A row of small greased gears in a hand tool needs closing from below, with a bearing seat under each. The datum is the row's middle on the joint with the deck; heights run downward.

- Eight shafts at 9 mm pitch and seven idlers midway between them, 6.86 mm to alternate sides, the first at (−27, +6.86). Gears are 8.4 and 10 mm across.
- Bushes: 6 mm outside, flange 8 × 1, 4 long in all, flange face at 4.5.
- 2.5 mm dowels from the deck at (8, −13.8) and (0, 13.8).
- M2.5 button screws into the deck at (−9, −9.5) and (0, 9.5), and through to the motor mount at (±13, ±13.8).
- 4 mm rods pass freely at (±27, −8) and (±18, 8).
- 7 mm spacers stand at (±37.5, ±11). The cover is 33.7 mm wide inside.
- Adjusting nuts turn below, from 9 mm down. Their key comes in from both sides, so no screw head may stand out.
- Mesh force: 365 N at peak.
- 500 a year.

The bushes here must line up with those in the deck, or the shafts bind. So pocket, bush seats, dowel holes and outline are milled in one set-up, from 6061-T6, and the two dowels bring the case into place.

The case is 8.5 mm high: a pocket of 5.5 mm over a 3 mm floor. That seats each bush flange at the right depth, with the bush's end level with the underside. The nuts stay 0.5 mm clear. The pocket follows the gears closely, so the grease stays at the teeth.

The outline is 75.4 × 32.4 mm with its corners cut away, which clears the four spacers by about 1 mm.

Screw heads would foul the key, so they sit in seats 1.5 mm deep, just more than a button head's height. The four outer seats run out through the edge, because the screws stand too near it for a full ring of metal. Rod holes are 4.5 mm, so the case doesn't guide the rods and can't jam them.

The model, in CadQuery:

```python
"""Gear case. Its underside is z = 0 and z points up, so the joint with the deck is z = 8.5."""

import math
import cadquery as cq

PITCH, CHANNELS = 9, 8  # one row of an ANSI/SLAS 96-place rack
ROW = [(k - (CHANNELS - 1) / 2) * PITCH for k in range(CHANNELS)]
DECK_Z = 82
MODULE = 0.5
PINION, IDLER = (14, 0.4), (18, 0)  # teeth and shift
IDLER_Y = math.sqrt((MODULE * ((PINION[0] + IDLER[0]) / 2 + PINION[1])) ** 2 - (PITCH / 2) ** 2)
GEAR_Z = 77.5
JOURNAL_L = 4
BUSH_D, BUSH_FLANGE = 6, (8, 1)
PINION_ROOM, IDLER_ROOM, ROOM_SLOT = 9.2, 10.6, 6
CASE_Z = GEAR_Z - JOURNAL_L
CASE_FLOOR = JOURNAL_L - BUSH_FLANGE[1]
CASE_CORNERS = [(37.7, 3, 3), (30, 13.7, 5), (16, 16.2, 5)]  # a quarter of its outline
CASE_SCREW, CASE_SCREWS, CASE_ROD_HOLE = 2.5, [(-9, -9.5), (0, 9.5)], 4.5
CASE_SEAT_W, CASE_SEAT = 5, 1.5  # sinks the screws' heads out of the pin key's way
BRIDGE_SCREWS, DOWEL_D, DOWEL_X = (26, 27.6), 2.5, 8
ROD_Y = 8
NEAR_RODS = 54
FAR_RODS = 36
LEAD_IN = 0.3
CLEARANCE = {2: 2.2, 2.5: 2.9, 3: 3.4, 4: 4.5, 5: 5.5}


def grid(dx, dy, x=0, y=0):
    return [(x + i * dx / 2, y + j * dy / 2) for i in (-1, 1) for j in (-1, 1) if (dx or i > 0) and (dy or j > 0)]


RODS = grid(NEAR_RODS, 0, y=-ROD_Y) + grid(FAR_RODS, 0, y=ROD_Y)
DOWELS = [(DOWEL_X, -BRIDGE_SCREWS[1] / 2), (0, BRIDGE_SCREWS[1] / 2)]
SHANKS = [(x, 0) for x in ROW]
IDLERS = [(x + PITCH / 2, IDLER_Y * (-1) ** k) for k, x in enumerate(ROW[:-1])]


def gear_room():
    """The outline of the pocket that the gears run in, half in the deck and half in the gear case."""
    return (
        cq.Sketch()
        .slot(ROW[-1] - ROW[0], ROOM_SLOT)
        .push(SHANKS)
        .circle(PINION_ROOM / 2)
        .push(IDLERS)
        .circle(IDLER_ROOM / 2)
        .reset()
        .clean()
    )


CASE_H = DECK_Z - CASE_Z

right = [(x, -y) for x, y, r in CASE_CORNERS[::-1]] + [(x, y) for x, y, r in CASE_CORNERS]
case = cq.Workplane("XY").polyline(right + [(-x, -y) for x, y in right]).close().extrude(CASE_H)
for x, y, r in CASE_CORNERS:
    case = (
        case.edges("|Z")
        .filter(lambda e: math.hypot(abs(e.Center().x) - x, abs(e.Center().y) - y) < 0.01)
        .fillet(r)
    )

case = case.cut(cq.Workplane("XY", origin=(0, 0, CASE_FLOOR)).placeSketch(gear_room()).extrude(CASE_H))

# holes with a chamfered mouth
for places, top, d in ((SHANKS + IDLERS, CASE_FLOOR, BUSH_D), (DOWELS, CASE_H, DOWEL_D)):
    case = (
        case.copyWorkplane(cq.Workplane("XY", origin=(0, 0, top)))
        .pushPoints(places)
        .cskHole(d, d + 2 * LEAD_IN, 90)
    )

for places, d in ((grid(*BRIDGE_SCREWS) + CASE_SCREWS, CLEARANCE[CASE_SCREW]), (RODS, CASE_ROD_HOLE)):
    case = case.copyWorkplane(cq.Workplane("XY", origin=(0, 0, CASE_H))).pushPoints(places).hole(d)

case = (
    case.copyWorkplane(cq.Workplane("XY"))
    .pushPoints(CASE_SCREWS)
    .circle(CASE_SEAT_W / 2)
    .cutBlind(CASE_SEAT)
    .copyWorkplane(cq.Workplane("XY"))
    .pushPoints(grid(BRIDGE_SCREWS[0], BRIDGE_SCREWS[1] + CASE_SEAT_W))  # these seats run out through the edge
    .slot2D(2 * CASE_SEAT_W, CASE_SEAT_W, 90)
    .cutBlind(CASE_SEAT)
)

result = case
```
